A robot's vertical shaft carries a screwdriving head. This part joins the two, and the head must return to the same height and angle after removal.

Datum: centre of the shaft's lower end, z up, y to the rear.

- Shaft: 20 mm, ground, hollow with a 14 mm bore. A flat 1 mm deep faces -x, up to z = 24. Ball grooves begin at z = 38 and must stay free.
- Head plate: vertical, with its rear face at y = -30. It has M5 screws at x = ±10, z = 8 and 28, and 4 mm dowels at x = 0, z = 5 and 31.
- Torque about the shaft reaches 8 N m; force along it reaches 390 N.
- The bit's 40 N thrust acts 81 mm off the axis.
- Quantity: 30 yearly.

Removal without marking the ground shaft calls for a split clamp. I mill it from a 6061-T6 block, 40 x 54 x 39 mm; no tooling pays at 30 a year.

The 20 mm seat is bored before the slit is cut, so it is round. It is 36 mm deep and ends below the grooves. A 3 mm floor under the shaft's end sets the height, with a 14 mm hole that keeps the shaft's bore open. An M5 set screw at z = 12 bears on the flat and sets the angle.

A 3 mm slit runs to the rear. Two M4 screws across it, at about 3.5 kN each, give roughly 2 x 0.12 x 7,000 N x 10 mm = 17 N m of grip, nearly twice the need with the 390 N added. This is an estimate, to be tested.

The front stays solid, 20 mm thick before the bore. It holds four M5 threads 11 mm deep and two press-fit dowel holes 9 mm deep.

The part in build123d (millimetres):

```python
"""Quill clamp."""

import math
from build123d import *

UP = (0, 0, 1)
RIGHT = (1, 0, 0)
LEFT = (-1, 0, 0)
REAR = (0, 1, 0)
FRONT = (0, -1, 0)
PITCH = {3: 0.5, 4: 0.7, 5: 0.8, 6: 1.0, 8: 1.25, 10: 1.5}  # ISO 261 coarse threads
CLEAR = {3: 3.4, 4: 4.5, 5: 5.5, 6: 6.6, 8: 9.0}  # ISO 273 medium holes
SINK = {3: 6.5, 4: 8.0, 5: 10.0, 6: 11.0, 8: 15.0}  # counterbores for ISO 4762 heads
LEAD_IN = 0.5  # chamfer at the mouth of a seat
TIGHT = 0.02


def at(x=0, y=0, z=0, up=UP, along=None):
    """A place: the piece's z points up, its x along."""
    return Plane((x, y, z), along or (REAR if up[0] else RIGHT), up).location


def grid(dx, dy, x=0, y=0):
    """The corners of a rectangle, or the ends of a line."""
    return sorted({(x + i * dx / 2, y + j * dy / 2) for i in (-1, 1) for j in (-1, 1)})


def block(x0, x1, y0, y1, z0, z1, mode=Mode.ADD):
    with Locations((x0, y0, z0)):
        Box(x1 - x0, y1 - y0, z1 - z0, align=Align.MIN, mode=mode)


def pad(w, h, r, z0, z1, spots=((0, 0),), mode=Mode.ADD):
    """Rectangles with round corners, extruded from z0 to z1."""
    with BuildSketch(Plane.XY.offset(z0)) as outline:
        with Locations(*spots):
            RectangleRounded(w, h, r)
    extrude(outline.sketch, z1 - z0, dir=UP, mode=mode)


def boss(d, z0, z1, spots=((0, 0),), on=Pos(), mode=Mode.ADD):
    with Locations(*[on * Pos(x, y, z0) for x, y in spots]):
        Cylinder(d / 2, z1 - z0, align=(Align.CENTER, Align.CENTER, Align.MIN), mode=mode)


def bore(d, z0, z1, spots=((0, 0),), on=Pos()):
    boss(d, z0, z1, spots, on, Mode.SUBTRACT)


def lathed(profile):
    """The solid of a profile of (radius, z) about z."""
    with BuildPart() as solid:
        with BuildSketch(Plane.XZ):
            Polygon(*profile, align=None)
        revolve(axis=Axis.Z)
    return solid.part


def sink(profile, spots, on):
    with Locations(*[on * Pos(x, y) for x, y in spots]):
        add(lathed(profile), mode=Mode.SUBTRACT)


def drilled(d, depth, spots, on, angle=140):
    """Blind holes down from the face on, ending in the drill's point."""
    sink([(0, 0), (d / 2, 0), (d / 2, -depth), (0, -depth - d / 2 / math.tan(math.radians(angle / 2)))], spots, on)


def tapped(m, depth, spots, on, angle=140):
    """Blind threads down from the face on, drilled 2.5 pitches deeper."""
    drilled(round(m - PITCH[m] + 0.01, 1), depth + 2.5 * PITCH[m], spots, on, angle)
    bore(m, -depth, 0, spots, on)


def counterbored(m, through, spots, on, head=None):
    bore(CLEAR[m], -through, 0, spots, on)
    bore(SINK[m], -(head or m + 0.5), 0, spots, on)


def seat(d, depth, on, spots=((0, 0),)):
    """A flat-bottomed seat with a lead-in."""
    sink([(0, 0), (d / 2 + LEAD_IN, 0), (d / 2, -LEAD_IN), (d / 2, -depth), (0, -depth)], spots, on)


QUILL = 20
QUILL_BORE = 14
CLAMP, CLAMP_H, CLAMP_SLIT = (40, -30, 24), 36, 3  # width, front, rear
CLAMP_SCREWS, CLAMP_DOWELS, CLAMP_PINCH = grid(20, 20, 0, 18), grid(0, 26, 0, 18), [(17, 9), (17, 27)]
CLAMP_FLOOR = 3
QUILL_SCREW_Z = 12

w, front, rear = CLAMP
side = at(w / 2, up=RIGHT)
with BuildPart() as clamp:
    pad(w, rear - front, 2, -CLAMP_FLOOR, CLAMP_H, [(0, (front + rear) / 2)])
    seat(QUILL, CLAMP_H, Pos(0, 0, CLAMP_H))
    bore(QUILL_BORE, -CLAMP_FLOOR, 0)
    block(-CLAMP_SLIT / 2, CLAMP_SLIT / 2, 0, rear, -CLAMP_FLOOR, CLAMP_H, Mode.SUBTRACT)
    bore(5, 0, w / 2, on=at(z=QUILL_SCREW_Z, up=LEFT))
    counterbored(4, w / 2, CLAMP_PINCH, side, 8)
    bore(4, -w, -w / 2, CLAMP_PINCH, side)
    tapped(5, 11, CLAMP_SCREWS, at(y=front, up=FRONT))
    drilled(4 - TIGHT, 9, CLAMP_DOWELS, at(y=front, up=FRONT))

result = clamp.part
```
